The backbone of a robot joint's drive: it holds motor, gear and front bearing in line and fixes them in a cast aluminium housing. Along the joint axis, z = 0 at the seam:

- Housing: seat face at z = 47, Ø88 H7 bore to z = 53. Nine M4 screws from behind and one 5 mm dowel share ten equal places on a 48.5 mm radius. Room is Ø110 ahead of the seat and Ø108 behind.
- Gear: Ø85 body, rear face at z = 43.5, twelve M4 screws on a 37.5 mm radius, 6.5 mm of thread.
- Shaft seal Ø41 from z = 43.5 to 46.5; bearing Ø44 from 48.5 to 53.5, with a 1 mm spring ahead of it.
- Stator: Ø76, z = 58 to 82, bonded; windings Ø71, 4 mm longer at each end.
- Rear plate: Ø76.4 register, 3 mm deep, from z = 89.5; four M3 on a 41 mm radius.
- Ten M4 output screws on a 50 mm radius, heads Ø7, are driven from behind past this part.
- 150 N m peak; the motor's heat must get out.
- 3,000 a year.

Nearly every fit here is round and on one axis, so the carrier is turned from 6061 bar, then milled and tapped. Aluminium leads the stator's heat to the housing and expands with it.

Gear, front bearing and rear plate must share one axis. I hold the bearing seat and the register within 0.015 mm of the gear's pilot.

The cup fits the housing closely only over the 6 mm of the seat. Behind that it is 0.15 mm smaller in radius than the bore, so the housing slides on without jamming. The wall round the stator stays 5.8 mm thick. The register is 0.2 mm larger in radius than the stator, which therefore passes it without scraping.

An 8 mm flange ahead of the seat takes the housing screws. Ten slots, about 21 mm wide and open to the outside, cut it into lobes. Each slot lets a Ø7 screw head and its driver through to the output screws, and each lobe between them keeps a thread or the dowel.

CAD program (CadQuery, mm):

```python
"""Large motor carrier."""

from math import cos, dist, radians, sin, tan

import cadquery as cq

PITCH = {2: 0.4, 2.5: 0.45, 3: 0.5, 4: 0.7, 6: 1, 8: 1.25}
DRILL_POINT = 140
LEAD_IN = 0.5
EDGE = 0.3
PILOT_PLAY = 0.015  # on the radius: taken off the cup's seat, added to the bore for the gear
DOWEL_PRESS = 0.02
CLOSE_PLAY = 0.01


class Large:
    """J1 to J3. z runs from the seam toward the cap, x toward the side port."""
    web, web_r, web_dowel = (47, 53), 48.5, 5
    bolts, bolt = 10, 4
    gear_r, gear_end = 42.5, 43.5  # CSG-25 cup set, its closed end inside the output bearing
    gear_bolts, gear_bolt_r, gear_bolt_grip = 12, 37.5, 6.5
    screw, plate_screw_length = 3, 8
    carrier_r, lobe_r, lobe_z, motor_z, carrier_end, gap_width, gap_angle = 44, 52, 39, 53.5, 89.5, 12, 10
    front_bearing, shaft_seal = (35, 44, 5), (35, 41, 3)
    stator_r, winding, winding_r = 38, 4, 35.5
    plate_end, plate_screw_r = 93, 41


FIRST_BOLT = 90  # angle of the first hole of each joint face
PLATE_SCREWS = 4
PLATE_SCREW_ANGLE = 45
SPRING_ROOM = 1
WINDING_PLAY = 0.5
CUP_RELIEF = 0.15
REGISTER_STEP = 0.2
REGISTER_LENGTH = 3


def polar(r, angle):
    return r * cos(radians(angle)), r * sin(radians(angle))


def circle_of(r, count, first=0):
    return [polar(r, first + 360 * k / count) for k in range(count)]


def between_bolts(j):
    """Angle of the dowel in a joint face, and of the one that clocks a carrier in its housing."""
    return FIRST_BOLT + 180 / j.bolts


def web_spots(j):
    """Where a carrier meets its housing: the dowel, which no screw hole takes, and then the screws."""
    return circle_of(j.web_r, j.bolts, between_bolts(j))


def thread_depth(size, engaged):
    """A tap runs 1.5 pitches past the screw, and the drill as far past the tap."""
    return round(engaged + 1.5 * PITCH[size] + 0.1, 1)


def stack_start(j):
    return j.motor_z + WINDING_PLAY + j.winding


def spring_z(j):
    return j.motor_z - j.front_bearing[2] - SPRING_ROOM


def register_r(j):
    return j.stator_r + REGISTER_STEP


def gap_r(j):
    """Centre line of the gaps between a carrier's lobes."""
    return j.carrier_r + 0.5 + j.gap_width / 2


def chamfered(points):
    """The corners of an outline; a third number breaks that corner by so much."""
    out = []
    for k, (r, z, *size) in enumerate(points):
        if not size:
            out.append((r, z))
            continue
        for other in (points[k - 1], points[(k + 1) % len(points)]):
            share = size[0] / dist((r, z), other[:2])
            out.append((r + (other[0] - r) * share, z + (other[1] - z) * share))
    return out


def turned(points):
    """A solid of revolution about z from its (radius, z) corners."""
    return cq.Workplane("XZ").polyline(chamfered(points)).close().revolve(360, (0, 0, 0), (0, 1, 0))


def point_length(d):
    return d / 2 / tan(radians(DRILL_POINT / 2))


def tapped_hole(size, depth):
    core, drilled = size - PITCH[size], thread_depth(size, depth)
    return turned([(0, 0), (size / 2, 0), (size / 2, -depth), (core / 2, -depth), (core / 2, -drilled), (0, -drilled - point_length(core))])


def reamed_hole(d, depth):
    core, drilled = round(d - 0.2, 1), depth + 0.6
    return turned([(0, 0), (d / 2, 0), (d / 2, -depth), (core / 2, -depth), (core / 2, -drilled), (0, -drilled - point_length(core))])


def place(face, spots, hole):
    shape = hole.val()
    return cq.Workplane(face).pushPoints(spots).eachpoint(lambda loc: shape.moved(loc), True)


def tap(face, spots, size, engaged):
    return place(face, spots, tapped_hole(size, thread_depth(size, engaged)))


def ream(face, spots, d, depth):
    return place(face, spots, reamed_hole(d, depth))


def bore(face, spots, d, depth):
    return cq.Workplane(face).pushPoints(spots).circle(d / 2).extrude(-depth)


def top(z):
    return cq.Plane(origin=(0, 0, z), xDir=(1, 0, 0), normal=(0, 0, 1))


def underside(z):
    return cq.Plane(origin=(0, 0, z), xDir=(1, 0, 0), normal=(0, 0, -1))


def motor_carrier_outline(j):
    cup, slim, bearing, seal = j.carrier_r - PILOT_PLAY, j.carrier_r - CUP_RELIEF, (j.front_bearing[1] + CLOSE_PLAY) / 2, j.shaft_seal[1] / 2
    seat, shoulder, register = j.stator_r + 0.02, stack_start(j), j.carrier_end - REGISTER_LENGTH - LEAD_IN
    pilot, face, room = j.gear_r + PILOT_PLAY, j.gear_end, j.winding_r + WINDING_PLAY
    return [(pilot, j.lobe_z, EDGE), (j.lobe_r, j.lobe_z, EDGE), (j.lobe_r, j.web[0], LEAD_IN), (cup, j.web[0]), (cup, j.web[1]), (slim, j.web[1] + 1),
            (slim, j.carrier_end, EDGE), (register_r(j), j.carrier_end, EDGE), (register_r(j), register), (seat, register - LEAD_IN),
            (seat, shoulder), (room, shoulder), (room, j.motor_z), (bearing, j.motor_z, EDGE),
            (bearing, spring_z(j)), (seal, spring_z(j)), (seal, face, EDGE), (pilot, face)]


def lobe_gap(j):
    """The gap between two lobes, centred on x: an arc-shaped slot with round ends."""
    inner, outer, half = gap_r(j) - j.gap_width / 2, gap_r(j) + j.gap_width / 2, j.gap_angle / 2
    return (
        cq.Workplane(top(j.lobe_z))
        .moveTo(*polar(inner, -half))
        .threePointArc((inner, 0), polar(inner, half))
        .tangentArcPoint(polar(outer, half), relative=False)
        .threePointArc((outer, 0), polar(outer, -half))
        .tangentArcPoint(polar(inner, -half), relative=False)
        .close()
        .extrude(j.web[0] - j.lobe_z)
    )


j = Large

part = turned(motor_carrier_outline(j))
gap = lobe_gap(j)
for k in range(j.bolts):
    part = part.cut(gap.rotate((0, 0, 0), (0, 0, 1), FIRST_BOLT + 360 * k / j.bolts))

result = (
    part
    .cut(bore(top(j.web[0]), web_spots(j)[1:], j.bolt, j.web[0] - j.lobe_z))
    .cut(ream(top(j.web[0]), web_spots(j)[:1], j.web_dowel - DOWEL_PRESS, j.web_dowel))
    .cut(tap(underside(j.gear_end), circle_of(j.gear_bolt_r, j.gear_bolts), j.bolt, j.gear_bolt_grip))
    .cut(tap(top(j.carrier_end), circle_of(j.plate_screw_r, PLATE_SCREWS, PLATE_SCREW_ANGLE), j.screw, j.plate_screw_length - j.plate_end + j.carrier_end))
)
```
